- Keeps walls off a toy quadcopter's rotor, beyond the end of the arm. The user fits and removes it by hand, without tools.
- Datum: rotor axis at the underside of the arm's pod; x outward along the arm, z up.
- Pod: a cylinder of 9.45 mm radius and 15 mm height, with the arm leaving toward -x. At x 10.1 it has a round ear, 4.6 mm in diameter, up to z 5.5; above that the ear is only 2.9 mm thick.
- Rotor: 60.5 mm radius; the blades sweep between z 15.4 and about 21.
- Ground: 7 mm below the datum.
- Bumps at walking pace: 90 g at 1 m/s, or 0.045 J.
- 200,000 a year. The aircraft carries its guards in flight, so mass matters.

A guard that gives is better than one that resists, so it is PP, which bends far and recovers. Whether it takes the 0.045 J without a crease is to be tested. If one guard takes the whole bump square on its end, a beam sum with PP at 1400 MPa and a wall too smooth to hold the end gives about 10 mm of travel. The rails rise as they bend, by about 15 mm under the blade tips, where only 13 mm is free, so as drawn they strike the blades. The rails must be 4.5 mm deep instead of 3.2 mm, with the extra 1.3 mm below and the groove 3.6 mm deep; the same sum then gives a rise of about 9 mm. The test must be run with the rotor turning and show that they stay clear.

A collar 5 mm high slides up round the pod with 0.1 mm of clearance. A lip and a cross strip below stop it, and a small barb snaps over the shoulder of the outer ear. A finger grip reaching to x 16 pulls the barb free.

Two rails run outward under the blades, level to x 52, then curve up through 52° to a cross bar. The bar spans z 21 to 24.2, just above the blades, and the ends of the rails stand at blade height. The guard ends 77 mm from the axis and leaves about 10 mm to the blade tips.

Each rail is 2.6 x 3.2 mm with a 1 mm groove from below. That leaves walls of 0.8 to 0.9 mm, which save mass and cool evenly in the mould. A solid cross bar would be 2.4 to 2.9 mm thick, about three times as much, so it would sink and hold up the cooling. It has a groove from below too, 0.9 to 1.3 mm wide and 2.4 mm deep, which leaves walls of 0.8 mm. This groove takes in the bar's corners and runs down through the ends of the rails, so that its core draws straight out. Beside the collar, 7 mm of solid rail would sink as well, so the rails' grooves start 0.8 mm from their inner ends, with a rib where each rail leaves the collar. Where rail and collar join, their walls together are still 1.5 to 1.8 mm thick and may sink a little.

The part in build123d (millimetres):

```python
"""Rear guard."""

from functools import cache
from math import acos, atan2, cos, dist, hypot, radians, sin, tan
from build123d import *

RIB = 0.8
DRAFT = tan(radians(0.6))
SMALL_CUP = 4.6
SWEEP = 31
ARMS = {
    "front": dict(hinge=(21.5, -31), z=32, length=77, height=12.5, neck=(5.7, 12.5), heading=-SWEEP, fold=119, bend=(47.5, 20, 59, 9), tip=22.2),
    "rear": dict(hinge=(23.5, 33.3), z=7, length=77, height=14, neck=(4.6, 12), heading=SWEEP, fold=121, bend=(52, 22, 52, 13), tip=24.2),
}
POD_R = 9.45
EARS = [(-11.3, 6.8), (-11.3, -6.8), (10.1, 0)]
EAR_H = 5.5
RAIL_W, RAIL_H, RAIL_Z, RAIL_ROOT, RAIL_YAW, RAIL_GROOVE, RAIL_RIBS = 2.6, 3.2, -0.4, (-2.5, 11.7), 2.7, (1, 2.3), (7, 33)
GUARD_PLAY, GUARD_WALL, GUARD_H, GUARD_FLANGE, GUARD_LIP, BRIDGE = 0.1, 0.8, 5, (11.3, 1.4), 8.9, (-8.7, -5.3)
GUARD_WRAP = -6.6  # how far back the collar reaches round the pod
GRIP, BARB = (16, 6.6, 6.7), 0.7  # reach, width, top


def belt(wheels, z=0, on=Plane.XY):
    """A face like a belt laid anticlockwise round wheels (x, y, r); r is 0 at a sharp corner and negative in a hollow one."""
    spans, edges = [], []
    for (x0, y0, r0), (x1, y1, r1) in zip(wheels, wheels[1:] + wheels[:1]):
        a = atan2(y1 - y0, x1 - x0) - acos((r0 - r1) / hypot(x1 - x0, y1 - y0))
        spans.append((Vector(x0 + r0 * cos(a), y0 + r0 * sin(a), z), Vector(x1 + r1 * cos(a), y1 + r1 * sin(a), z)))
    for (a, b), (c, _) in zip(spans, spans[1:] + spans[:1]):
        edges.append(Edge.make_line(a, b))
        if (c - b).length > 1e-6:
            edges.append(Edge.make_tangent_arc(b, b - a, c))
    return on * Face(Wire(edges))


def crossing(a, b, c, first, second):
    """Where the edges ab and bc meet once they are moved to their left by first and second."""
    (px, py), (qx, qy) = [((s[1] - e[1]) / dist(s, e), (e[0] - s[0]) / dist(s, e)) for s, e in ((a, b), (b, c))]
    turn = px * qy - py * qx
    return b[0] + (first * qy - second * py) / turn, b[1] + (second * px - first * qx) / turn


def inset(points, by):
    by = by if isinstance(by, list) else [by] * len(points)
    return [crossing(points[k - 1], p, points[(k + 1) % len(points)], by[k - 1], by[k]) for k, p in enumerate(points)]


def plan(points, z=0, by=0, r=0, on=Plane.XY):
    """A face inside the anticlockwise points, drawn in by so much (or a list, edge by edge), with corners of radius r."""
    points, wheels = inset(points, by), []
    for k, b in enumerate(points):
        a, c = points[k - 1], points[(k + 1) % len(points)]
        bend = (r[k] if isinstance(r, list) else r) * (1 if (b[0] - a[0]) * (c[1] - b[1]) > (b[1] - a[1]) * (c[0] - b[0]) else -1)
        wheels.append((*crossing(a, b, c, bend, bend), bend))
    return belt(wheels, z, on)


def whole(half):
    return half + [(-x, y) for x, y in reversed(half)]


def oblong(x0, x1, y0, y1):
    (x0, x1), (y0, y1) = sorted((x0, x1)), sorted((y0, y1))
    return [(x0, y0), (x1, y0), (x1, y1), (x0, y1)]


def slab(points, z0, z1, mode=Mode.ADD, r=0, on=Plane.XY):
    extrude(plan(points, z0, 0, r, on), amount=z1 - z0, dir=on.z_dir, mode=mode)


ALONG_Y = Plane((0, 0, 0), x_dir=(1, 0, 0), z_dir=(0, -1, 0))  # sketch x, z; heights run toward -y
ALONG_X = Plane.YZ  # sketch y, z


def guard_ring(z, r, lug):
    return belt([(0, 0, r), (*EARS[2], lug)], z)


def guard_rail(end, half, low, high, start, short):
    """A bar of one section: level, then turning up, then straight again."""
    (level, radius, rise, reach), slope = ARMS[end]["bend"], tan(radians(1.5))
    run, centre = level - RAIL_ROOT[0], Axis((level - RAIL_ROOT[0], 0, radius), (0, -1, 0))
    section = lambda x: plan(whole([(half + slope * (RAIL_H / 2 - z), z) for z in (low, high)]), x, on=ALONG_X)
    with BuildPart() as rail:
        extrude(section(start), amount=run - start, dir=(1, 0, 0))
        revolve(section(run), centre, rise)
        extrude(section(run).rotate(centre, rise), amount=reach - short, dir=(cos(radians(rise)), 0, sin(radians(rise))))
    return rail.part


def rail_place():
    return Location((*RAIL_ROOT, RAIL_Z), (0, 0, -RAIL_YAW))


@cache
def rail_grooves(end):
    with BuildPart() as grooves:
        add(guard_rail(end, RAIL_GROOVE[0] / 2, -1.1, RAIL_GROOVE[1], RIB, 1.5))  # from under the collar's flange, whose edge would close it
        for x in RAIL_RIBS:
            slab(oblong(x - RIB / 2, x + RIB / 2, -2, 2), -2, 4, Mode.SUBTRACT)
    one = grooves.part.moved(rail_place())
    return [one, one.mirror(Plane.XZ)]


def guard_tip(end):
    """Where the rail's lower edge ends: x, y, z."""
    level, radius, rise, reach = ARMS[end]["bend"]
    across, up = cos(radians(rise)), sin(radians(rise))
    return tuple((rail_place() * Location((level - RAIL_ROOT[0] + radius * up + reach * across, 0, radius * (1 - across) + reach * up))).position)


@cache
def guard_arch(end):
    """The opening under the guard's cross bar."""
    x, y, z = guard_tip(end)
    inner, top = y - RAIL_W / 2 + 0.25, ARMS[end]["tip"] - RAIL_H
    with BuildPart() as arch:
        slab(whole([(inner + 0.1, z - 8), (inner, top - 1.6), (inner - 1.6, top)]), x - 3.1, x + 2, on=ALONG_X)
    return arch.part


@cache
def bar_groove(end):
    """The groove that cores the cross bar and its corners from below, through the ends of the rails."""
    (x, y, z), top = guard_tip(end), ARMS[end]["tip"]
    outer = y + RAIL_W / 2 - 0.15
    with BuildPart() as groove:
        slab(inset(whole([(outer + 0.2, z - 8), (outer - 0.1, top - 3), (outer - 3, top)]), GUARD_WALL), x - 4, x + 1, on=ALONG_X)
        slab(inset([(x - 2.9, z + 1), (x + 0.2, z - 0.05), (x + 0.1, top + 1), (x - 2.2, top + 1)], [-6, GUARD_WALL, 0, GUARD_WALL]), -15, 15, Mode.INTERSECT, on=ALONG_Y)
    return groove.part


@cache
def guard(end):
    (x, y, z), top = guard_tip(end), ARMS[end]["tip"]
    bore, lug = POD_R + GUARD_PLAY, SMALL_CUP / 2 + GUARD_PLAY
    nose = EARS[2][0] + lug
    with BuildPart() as loop:
        with BuildPart():
            outer = y + RAIL_W / 2 - 0.15
            slab(whole([(outer, z - 0.1), (outer - 0.1, top - 3), (outer - 3, top)]), x - 4, x + 1, on=ALONG_X)
            slab([(x - 2.9, z + 1), (x + 0.2, z - 0.05), (x + 0.1, top + 1), (x - 2.2, top + 1)], -15, 15, Mode.INTERSECT, on=ALONG_Y)
        rail = guard_rail(end, RAIL_W / 2, 0, RAIL_H, 0, 0).moved(rail_place())
        add([rail, rail.mirror(Plane.XZ)])
        with BuildPart():
            loft([guard_ring(z, bore + GUARD_WALL - DRAFT * z, lug + GUARD_WALL - DRAFT * z) for z in (-0.5, GUARD_H)], ruled=True)
            slab(oblong(-15, GUARD_WRAP, -15, 15), -1, GUARD_H, Mode.SUBTRACT)
            extrude(guard_ring(-GUARD_FLANGE[1], GUARD_FLANGE[0], lug + GUARD_WALL + 0.05), amount=GUARD_FLANGE[1] - 0.02, dir=(0, 0, 1))
            slab(oblong(-15, BRIDGE[0], -15, 15), -2, 1, Mode.SUBTRACT)
            for side in (1, -1):
                slab(oblong(RAIL_ROOT[0] + 0.3, 2.5, side * (bore - 1), side * (RAIL_ROOT[1] - 0.9)), -0.2, RAIL_Z + RAIL_H - 0.3)
            # Finger grip with its gusset
            slab([(nose, -0.5), (nose + GUARD_WALL + 0.1, -0.5), (nose + GUARD_WALL + 0.3, GRIP[2] - 1), (GRIP[0], GRIP[2] - 1), (GRIP[0], GRIP[2]), (nose, GRIP[2])], -GRIP[1] / 2, GRIP[1] / 2, on=ALONG_Y)
            slab([(nose + 1, GRIP[2] - 3.5), (GRIP[0] - 0.8, GRIP[2] - 0.9), (nose + 1, GRIP[2] - 0.9)], -0.5, 0.5, on=ALONG_Y)
            loft([guard_ring(z, bore + DRAFT * z, lug + DRAFT * z) for z in (-0.02, GRIP[2] + 1)], ruled=True, mode=Mode.SUBTRACT)
            with BuildPart(mode=Mode.SUBTRACT):
                extrude(guard_ring(-2, GUARD_LIP, lug + 0.1), amount=2.5, dir=(0, 0, 1))
                slab(oblong(-15, BRIDGE[1], -15, 15), -3, 1, Mode.SUBTRACT)
            # The barb that snaps over the pod's outer ear
            slab([(nose - BARB - 0.2, EAR_H + 0.05), (nose + 0.5, EAR_H + 0.05), (nose + 0.5, GRIP[2]), (nose, GRIP[2]), (nose - BARB - 0.2, EAR_H + 0.3)], -1, 1, on=ALONG_Y)
        add([*rail_grooves(end), guard_arch(end), bar_groove(end)], mode=Mode.SUBTRACT)
    return loop.part


result = guard('rear')
```
